Closing one end of a 15.875 mm air cylinder at up to 6.9 bar, this plug also houses a speed valve and the M3 air port, for fittings up to 6 mm across. From its seat, a 19.8 mm spot face, the body offers an 11/16-32 thread to 5.4 deep, then an 18.2 x 2 groove for a 15.5 x 1.5 O-ring, and the piston comes to 8.8. The valve's stem, 7.2 mm over its head, has from under that head a 5.94 land with O-ring to 3.8, a No. 10-56 thread from 4.9 to 7.6, a circlip on a 4 mm neck at 8.0 that must limit it to 1.5 turns open, and a taper that shuts a 1 mm orifice at 9.05 with its head still 0.6 off the plug; the orifice is in a sliding seat, 9.94 x 2.5 with O-ring and a 0.4 x 45° chamfer on its cylinder side, which needs 1 mm of lift before that chamfer meets a 0.8 mm wire ring; 1,200 a year.

I turn the plug from 6061-T6 and anodise it. The needle's thread and the seat's bore are cut in one chucking, so needle and orifice share an axis.

Outside, a 19.4 x 5 mm head carries two spanner holes and stops on the seat. About four fine threads hold 260 mm² × 0.69 = 180 N. The 15.8 mm spigot squeezes the O-ring by 20%, and a cone leads it in. The plug ends at 8.3, half a millimetre short of the piston.

Inside, from the outer face, come a 6 mm gland, the needle's thread to 6.7, a room for the circlip, and at 8.45 the shoulder for the sliding seat in a 10 mm bore. The thread's end stops the circlip after 1.5 turns.

The M3 port is 6.7 mm off centre, so a 6 mm fitting just passes the stem. A 1.3 mm airway joins it to a groove behind the seat.

The model, in CadQuery:

```python
"""End plug."""

from math import radians, tan
import cadquery as cq

INCH = 25.4
DRILL_POINT = 118
NO_10_56 = (4.83, INCH / 56, 4.4)  # UNS
PLUG_THREAD = (17.46, INCH / 32, 16.7)  # 11/16-32 UN
M3 = (3, 0.5, 2.5)
LEAD_IN = 0.3
PLUG_SEAT_X = -42
PLUG_FLOOR_X = -34.6
PLUG_GROOVE = (18.2, 2)  # diameter, width: the thread runs out in it, and it holds the plug's O-ring
WIRE = 0.8
WIRE_GROOVE_W = 0.9
WIRE_EDGE = 1.2  # from the wire's middle to the bore's mouth
PLUG_HEAD_D = 19.4
PLUG_HEAD_T = 5
PLUG_EDGE = 0.3
PLUG_RELIEF = (16.3, 1.3)  # diameter, width
PLUG_THREAD_END = 5  # four fine threads, all that the bore leaves room for
PLUG_SHOULDER = PLUG_FLOOR_X - PLUG_SEAT_X - PLUG_GROOVE[1]
PLUG_SPIGOT_D = 15.8
PLUG_LEAD = (15, 1.1)  # diameter at the end, length: the cone that enters the O-ring
PLUG_L = 8.3
SPANNER_HOLES = (14.5, 2.5, 3)  # circle, diameter, depth
GLAND_D = 6  # the valve's rooms, in depths from the plug's face
GLAND_DEPTH = 3.9
CLIP_ROOM_D = 9
CLIP_ROOM_DEPTH = 6.7
AIR_GROOVE = (14, 1.1)  # diameter, width
CHECK_BORE_D = 10
SEAT_DEPTH = 8.45
CHECK_RING_DEPTH = PLUG_HEAD_T + PLUG_L - WIRE_EDGE
PORT_R = 6.7  # fixed M3 x 0.5 air port beside the needle, for a barb or push-in fitting up to 6 across
PORT_DEPTH = 3.3
PORT_DRILL_DEPTH = 4.1
AIRWAY_D = 1.3


def point_length(d):
    """Length of a twist drill's point."""
    return d / 2 / tan(radians(DRILL_POINT / 2))


def round_piece(*corners):
    """A round piece about z, from its half section's (diameter, z) corners."""
    return (
        cq.Workplane("XZ")
        .polyline([(d / 2, z) for d, z in corners])
        .close()
        .revolve(360, (0, 0, 0), (0, 1, 0))
    )


def drilling(at, d, depth):
    """The room that a twist drill leaves, going toward +z, full size from `at` to `depth` beyond it."""
    return round_piece((0, 0), (d, 0), (d, depth), (0, depth + point_length(d))).translate(at)


def wire_groove(bore, middle):
    """Corners of a snap ring's groove, going into the bore toward -z; the wire lies against its outer wall."""
    outer = middle + WIRE / 2
    return [(bore, outer), (bore + WIRE, outer), (bore + WIRE, outer - WIRE_GROOVE_W), (bore, outer - WIRE_GROOVE_W)]


face = -PLUG_HEAD_T
relief_d, relief_w = PLUG_RELIEF
thread_d = PLUG_THREAD[0]
run_out = (thread_d - relief_d) / 2
circle, pin_d, pin_depth = SPANNER_HOLES
groove_d, groove_w = AIR_GROOVE
floor = face + CLIP_ROOM_DEPTH
plug = round_piece(
    (GLAND_D + 2 * LEAD_IN, face), (PLUG_HEAD_D - 2 * PLUG_EDGE, face), (PLUG_HEAD_D, face + PLUG_EDGE), (PLUG_HEAD_D, 0),
    (relief_d, 0), (relief_d, relief_w), (thread_d, relief_w), (thread_d, PLUG_THREAD_END - run_out),
    (relief_d, PLUG_THREAD_END), (relief_d, PLUG_SHOULDER), (PLUG_SPIGOT_D, PLUG_SHOULDER),
    (PLUG_SPIGOT_D, PLUG_L - PLUG_LEAD[1]), (PLUG_LEAD[0], PLUG_L),
    (CHECK_BORE_D + 2 * LEAD_IN, PLUG_L), (CHECK_BORE_D, PLUG_L - LEAD_IN), *wire_groove(CHECK_BORE_D, face + CHECK_RING_DEPTH),
    (CHECK_BORE_D, face + SEAT_DEPTH), (CLIP_ROOM_D, face + SEAT_DEPTH), (CLIP_ROOM_D, floor + groove_w),
    (groove_d, floor + groove_w), (groove_d, floor), (NO_10_56[0], floor), (NO_10_56[0], face + GLAND_DEPTH),
    (GLAND_D, face + GLAND_DEPTH), (GLAND_D, face + LEAD_IN))
for y in (circle / 2, -circle / 2):
    plug = plug.cut(drilling((0, y, face), pin_d, pin_depth))

# air port, and the airway from it to the groove behind the check seat
port = (PORT_R, 0, face)
plug = (
    plug.cut(drilling(port, M3[2], PORT_DRILL_DEPTH))
    .cut(drilling(port, AIRWAY_D, CLIP_ROOM_DEPTH + groove_w / 2))
    .cut(cq.Workplane("XY", origin=port).circle(M3[0] / 2).extrude(PORT_DEPTH))
)

result = plug
```
